The arm links the handle of a bench wire stripper to its roller shaft.

What it must do:
- Deliver 8 N m at the shaft for no more than 50 N at the handle, in both directions.
- Survive 200 N at the handle when a wire jams.
- Fit the shaft's end, a hexagon 11.9 mm across flats and 10 mm long. One flat has a dimple, 6.2 mm wide, halfway along, with its floor 5 mm from the axis, for keeping the arm on.
- Come off with a hand tool, since a drill can take its place.
- Carry the handle's spindle, a sleeve clamped over a 16 mm washer by an M8 screw that reaches 9.8 mm past the washer.
- Pass the edge of the bench, which lies 12 mm inboard of the hexagon's start.

8 N m at 50 N needs at least 160 mm of radius; I take 163. A straight bar clears the bench's edge, so the arm needs no crank or offset, and 30 x 10 mm flat bar of 6061-T6 is milled to shape.

The 10 mm thickness matches the hexagon's length and gives the handle's M8 screw a full-depth thread. The shaft's hole is a 12 mm hexagon, broached through, with 0.1 mm of play so that the arm comes off easily.

An M6 thread runs from the long edge into one flat of the hexagon. Its screw enters the shaft's dimple and keeps the arm on. This is the weakest section, with only 4 mm of metal left beside the thread. At 200 N it carries 32.6 N m on 625 mm³, or 52 MPa, which the alloy bears easily.

Corners have a 4 mm radius, because the ends swing past the user's hands.

The model, in OpenSCAD:

```openscad
// Crank arm. Lies flat along X, the shaft's hole at the origin.

$fn = 96;

DRIVE_AF = 12;
CRANK_R = 163;
ARM_T = 10;
ARM_W = 30;
ARM_R = 4;
eps = 0.01;

module rounded_rectangle(size, r) {
    offset(r) square([size.x - 2 * r, size.y - 2 * r], center = true);
}

module arm() {
    difference() {
        linear_extrude(ARM_T)
            difference() {
                translate([CRANK_R / 2, 0])
                    rounded_rectangle([CRANK_R + ARM_W, ARM_W], ARM_R);
                circle(DRIVE_AF / 2 / cos(30), $fn = 6);
            }
        translate([CRANK_R, 0, -eps])
            cylinder(r = 8 / 2, h = ARM_T + 2 * eps);
        translate([0, 0, ARM_T / 2])
            rotate([90, 0, 0])
                cylinder(r = 6 / 2, h = ARM_W);
    }
}

arm();
```
